- Holds two neighbouring pole blocks of a 1,000 V disconnector 20 mm apart, near one end of the blocks.
- Datum: the midpoint between two M5 tie rods, which pass through the part 12 mm apart, one in front of the other.
- Each block offers a flat land 24 mm high, centred on the rods. It runs from 26 mm behind the datum to 16 mm in front.
- Each rod clamps with about 2.5 kN, for the life of the switch.
- The rods are earthed and live copper is close by: the part must insulate and must not feed a fire.
- Indoors, -60 to +40 °C.
- 12,000 a year.

The part is a 20 mm column under 5 kN that must also insulate. Flame-retardant PA6-GF30 does both, and 12,000 a year pays for a mould.

The outline fills the land, 42 x 24 mm. A solid block would sink and warp, so it is cored from one side, leaving 3.5 mm outer walls and a 3.5 mm floor. The outer wall alone has about 410 mm², so the clamp load gives 12 MPa on average. The rods pull 5 mm in front of the outline's middle, and this moment of 25 N m adds 6 MPa at the front edge, which makes at most about 18 MPa. That is still low enough to limit creep.

The rods run in tubes with walls of at least 2 mm, joined by a 2.4 mm rib along the middle. The rod holes taper from 5.9 to 5.5 mm. Everything draws along the rods with 0.6 degrees of draft, so the mould needs no side cores.

CAD program (CadQuery, mm):

```python
"""Spacer. The origin is the middle of the outline on the open face, 5 mm behind the midpoint between the rods; x points forward, z along the rods."""

import cadquery as cq

PITCH = 80
SIDES = (-1, 1)
DRAFT = 0.6
SHAFT_U = 32
BLOCK_W = 60
END_D = 42
SPACER_W, SPACER_H, SPACER_WALL = PITCH - BLOCK_W, 24, 3.5
TIE_U = 37
TIE_SPAN = 12
TIE_HOLE = 5.5
TIE_PAIR = [(s * TIE_SPAN / 2, 0, TIE_HOLE) for s in SIDES]


def spacer_hollow():
    # Coring and rod holes of a spacer
    rods = [(TIE_U - SHAFT_U + x, y) for x, y, _ in TIE_PAIR]
    coring = (
        cq.Sketch()
        .rect(END_D - 2 * SPACER_WALL, SPACER_H - 2 * SPACER_WALL)
        .vertices()
        .fillet(1)
        .reset()
        .rect(END_D, 2.4, mode="s")
        .push(rods)
        .circle(TIE_HOLE / 2 + 2.2, mode="s")
        .reset()
    )
    return (
        cq.Workplane("XY")
        .placeSketch(coring)
        .extrude(SPACER_W - SPACER_WALL, taper=DRAFT)
        .union(
            cq.Workplane("XY")
            .pushPoints(rods)
            .circle(TIE_HOLE / 2 + 0.2)
            .extrude(SPACER_W, taper=DRAFT)
        )
    )


outline = cq.Sketch().rect(END_D, SPACER_H).vertices().fillet(1.5).reset()

spacer = (
    cq.Workplane("XY")
    .placeSketch(outline)
    .extrude(SPACER_W, taper=DRAFT)
    .cut(spacer_hollow())
)

result = spacer
```
